- Fixed body of a frameless gear motor. It joins stator, ring gear and output bearings to the customer's frame. Depths run back from the mounting face.
- Frame: six M3 screws on a 42 mm circle, 60° apart, the first 30° from the stator's key. The winding comes up to depth 4.2; a film washer of 39 mm bore, 0.25 thick, lies between.
- Front bearing: 37 mm outside, depth 0.3 to 4.3.
- Ring gear: 37 mm, depth 5.5 to 14.5, with 16 dogs in front, 3.3 wide, 1.1 high, between 35 and 36.8 mm diameter.
- Then a 0.5 mm shim, a 37 mm bearing at 15 to 19, and a cap with a 36.98 pilot and M38 x 0.5 thread at 21 to 23.
- Stator: 40 mm bore, depth 6.8 to 19.75, key 2.4 wide and 0.45 high.
- A rotor plate turns at depth 23.5.
- Stall torque 30.83 N m; 900 N across the output.
- 1,500 a year.

Everything centres on this piece, so it is one tube with all its seats turned in one chucking, in 7075 because the walls are thin. Between the 39.96 mm stator seat and the 37.02 mm bore there is 1.47 mm. The keyway cuts that to 0.4 mm at the cap thread's run-out, the thinnest place.

A lip 1.2 mm high separates front bearing and ring gear and takes thrust from both sides. Sixteen notches in it receive the dogs. A 41 mm shoulder stops the stator.

For the frame I mill six lugs, 4 mm wide and 3.5 high, reaching out to 46 mm. Each screw carries 30.83 / (6 × 0.021) = 245 N at stall. Only 0.5 mm of metal stands to each side of the thread, which is the price of narrow lugs. The neck under them is 38.8 mm across, so the tap runs out freely and the film washer has its place.

The part in CadQuery (millimetres):

```python
"""Mount. The mounting face is at z = 25.5, so a depth in the brief lies at z = 25.5 less that depth; the stator's key is on +x."""

import cadquery as cq

LEAD_IN = 0.3  # chamfer on seats, spigots and rims
BOND = 0.04  # a bonded shaft is so much under its hole
SLIP = 0.02  # the same where it must also centre: ring gear and rear bearing
RELIEF_W, RELIEF_DEPTH = 1.5, 0.15  # undercut where a sharp edge meets a shoulder
OUTPUT_BEARING = (30, 37, 4, 2, 24)  # 6706-2RS, one at each end of the carrier, back to back
FRONT_HOUSING = OUTPUT_BEARING[1] - 0.02  # N6
MOUNT_BORE = OUTPUT_BEARING[1] + SLIP  # G7, one bore for ring gear, rear bearing and cap
RING_BORE = 33.1
DOGS = 16
DOG_W = 3.3
NOTCH_W, NOTCH_D = DOG_W + BOND, 36.9
MOUNT_TOP = 25.5
MOUNT_BOTTOM = 2.5
COLLAR_D = 40
LUGS, LUG_W, LUG_H, LUG_D, LUG_R = 6, 4, 3.5, 46, 1.2
LUG_ANGLE, LUG_EDGE = 30, 0.15
LUG_PCD, LUG_THREAD, LUG_MOUTH = 42, 3, 3.1  # the host's M3 screws end within the lug, over the winding
LUG_Z = MOUNT_TOP - LUG_H
NECK_D = 38.8  # under the lugs, where the tap runs out
SHOULDER_D, SHOULDER_H = 41, 1  # the stator's stop
LIP_D, LIP_H = 35.2, 1.2  # between the front bearing and the ring gear
KEYWAY_W = 2.5
KEY_H = 0.45
KEY_PLAY = 0.1
FRONT_BEARING_Z = MOUNT_TOP - LEAD_IN - OUTPUT_BEARING[2]
RING_TOP = FRONT_BEARING_Z - LIP_H
CAP_THREAD = 38
CAP_THREAD_L = 1.7
RUN_OUT_D, RUN_OUT_W = 38.1, 0.8
RUN_OUT_Z = MOUNT_BOTTOM + CAP_THREAD_L
STATOR_BORE = 40
STATOR_SEAT = STATOR_BORE - BOND
STACK_TOP = 18.7


def half_section(*corners):
    """A turned piece's section in the XZ plane, from (diameter, z)."""
    return cq.Workplane("XZ").polyline([(d / 2, z) for d, z in corners]).close()


relief, mouth = MOUNT_BORE + 2 * RELIEF_DEPTH, RUN_OUT_Z + RUN_OUT_W
body = half_section(
    (CAP_THREAD, MOUNT_BOTTOM),
    (STATOR_SEAT - 2 * LEAD_IN, MOUNT_BOTTOM), (STATOR_SEAT, MOUNT_BOTTOM + LEAD_IN),
    (STATOR_SEAT, STACK_TOP), (SHOULDER_D, STACK_TOP),
    (SHOULDER_D, STACK_TOP + SHOULDER_H), (NECK_D, STACK_TOP + SHOULDER_H),
    (NECK_D, MOUNT_TOP),
    (FRONT_HOUSING + 2 * LEAD_IN, MOUNT_TOP), (FRONT_HOUSING, MOUNT_TOP - LEAD_IN),
    (FRONT_HOUSING, FRONT_BEARING_Z), (LIP_D, FRONT_BEARING_Z),
    (LIP_D, RING_TOP), (relief, RING_TOP),
    (relief, RING_TOP - RELIEF_W), (MOUNT_BORE, RING_TOP - RELIEF_W),
    (MOUNT_BORE, mouth + LEAD_IN), (MOUNT_BORE + 2 * LEAD_IN, mouth),
    (RUN_OUT_D, mouth), (RUN_OUT_D, RUN_OUT_Z), (CAP_THREAD, RUN_OUT_Z),
).revolve(360, (0, 0, 0), (0, 1, 0))

# collar and lugs
lug_plane = cq.Workplane("XY", origin=(0, 0, LUG_Z))
collar = (
    lug_plane.circle(COLLAR_D / 2).extrude(LUG_H)
    .polarArray(LUG_PCD / 2, LUG_ANGLE, 360, LUGS)
    .rect(2 * (LUG_D - LUG_PCD), LUG_W).extrude(LUG_H)
    .intersect(cq.Workplane("XY", origin=(0, 0, LUG_Z)).circle(LUG_D / 2).extrude(LUG_H))
    .edges("|Z").filter(lambda e: abs(e.Center().y) > 0.1).fillet(LUG_R)
    .faces(">Z").edges().chamfer(LUG_EDGE)
    .cut(cq.Workplane("XY", origin=(0, 0, LUG_Z)).circle(NECK_D / 2).extrude(LUG_H))
)

mount = (
    body.union(collar)
    .faces(">Z").workplane(origin=(0, 0, MOUNT_TOP))
    .polarArray(LUG_PCD / 2, LUG_ANGLE, 360, LUGS)
    .cskHole(LUG_THREAD, LUG_MOUTH, 90, LUG_H)
)

# notches for the ring gear's dogs
notches = (
    cq.Workplane("XY", origin=(0, 0, RING_TOP))
    .polarArray(NOTCH_D / 2, 0, 360, DOGS)
    .rect(NOTCH_D - RING_BORE, NOTCH_W).extrude(LIP_H)
    .intersect(cq.Workplane("XY", origin=(0, 0, RING_TOP)).circle(NOTCH_D / 2).extrude(LIP_H))
)

# keyway for the stator
keyway = (
    cq.Workplane("XY", origin=(STATOR_BORE / 2 - KEY_H - KEY_PLAY, 0, 0))
    .box(2, KEYWAY_W, STACK_TOP + SHOULDER_H, centered=(False, True, False))
)

result = mount.cut(notches).cut(keyway)
```
